This axle carries and drives one wheel of a combat robot. All positions are from the centre of its inner bearing, going outboard.

- Bearings: bore 25, centres at 0 and 100. The inner ring of the first starts at -7.5. Grub screws in the rings grip the axle, but I want a backup against it sliding either way.
- Pulley hub: 19.5 to 67.5. Wheel hub: 119.5 to 182. Both have a 25 bore and take 8 × 7 × 40 keys to DIN 6885, facing the same way, centred at 45 and 151.
- A fixed steel plate faces the inner end at -17.

The tyre's centre is at 185. Worst load there is 2.6 kN upwards, in a drop; peak torque is 27 Nm. Hubs must slide off by hand on a bench. Two a year.

Bending decides this one. The tyre's 2.6 kN acts 85 mm outside the second bearing: 221 Nm. On a 25 mm bar that is 221,000 / 1,534 = 144 MPa. Mild steel would leave little for keyways and repeated knocks, so I use toughened 42CrMo4.

I buy it ground to size. Bearings and hubs then slide on one plain diameter, and only the ends need turning and the keyways milling.

It is 200 long, from -12 to 188, which leaves 5 mm to the plate at the inner end. A circlip groove at each end, 1.3 wide and 23.9 across, backs up the grub screws: one against the inner bearing's ring, one 0.5 mm outside the wheel hub. Both lie where there is little bending.

The keyways are 8 wide and 4 deep, in line, so they are milled in one setting. At 27 Nm a key carries 2.2 kN, about 23 MPa on its side.

The part in build123d (millimetres):

```python
"""Axle. Along z from its inner end, so the inner bearing's centre lies at z = 12; both keyways face +x.

Places named _X count from the robot's middle, 130 inboard of that end.
"""

from build123d import *

LOW = (Align.CENTER, Align.CENTER, Align.MIN)
LEAD_IN = 0.5
RIM_WEB_X = 318
RIM_WEB_T = 6
PLATE_T = 5
GUSSET_X = 120
UNIT_MIDDLE = 11
BEARING_BORE = 25
BEARING_W = 15
RING_FROM = UNIT_MIDDLE - BEARING_W / 2
STAND_T = 6
INNER_STAND_X = GUSSET_X + PLATE_T
INNER_UNIT_X = INNER_STAND_X + STAND_T
AXLE_X, AXLE_L = 130, 200
SHAFT_CLIP_GROOVE = 23.9
SHAFT_CLIP_SLOT = 1.3
INNER_CLIP_X, OUTER_CLIP_X = INNER_UNIT_X + RING_FROM, RIM_WEB_X + RIM_WEB_T + 0.5  # the faces that look at the hubs
KEY_W = 8
KEY_H = 7
KEY_L = 40
KEY_DEPTH = 4
PULLEY_KEY_X, WHEEL_KEY_X = 187, 293


def half_section(points):
    """Half the section of a round piece along z, from (radius, z) corners."""
    with BuildSketch(Plane.XZ) as section:
        Polygon(*points, align=None)
    return section.sketch


CLIP_GROOVES = [(INNER_CLIP_X - SHAFT_CLIP_SLOT - AXLE_X, INNER_CLIP_X - AXLE_X), (OUTER_CLIP_X - AXLE_X, OUTER_CLIP_X + SHAFT_CLIP_SLOT - AXLE_X)]

with BuildPart() as axle:
    Cylinder(BEARING_BORE / 2, AXLE_L, align=LOW)
    chamfer(axle.edges().filter_by(GeomType.CIRCLE), LEAD_IN)
    for start, end in CLIP_GROOVES:
        revolve(half_section([(SHAFT_CLIP_GROOVE / 2, start), (BEARING_BORE, start), (BEARING_BORE, end), (SHAFT_CLIP_GROOVE / 2, end)]), Axis.Z, mode=Mode.SUBTRACT)
    with BuildSketch(Plane.YZ.offset(BEARING_BORE / 2 - KEY_DEPTH)):
        with Locations(*[(0, x - AXLE_X) for x in (PULLEY_KEY_X, WHEEL_KEY_X)]):
            SlotOverall(KEY_L, KEY_W, rotation=90)
    extrude(amount=KEY_H, mode=Mode.SUBTRACT)

result = axle.part
```
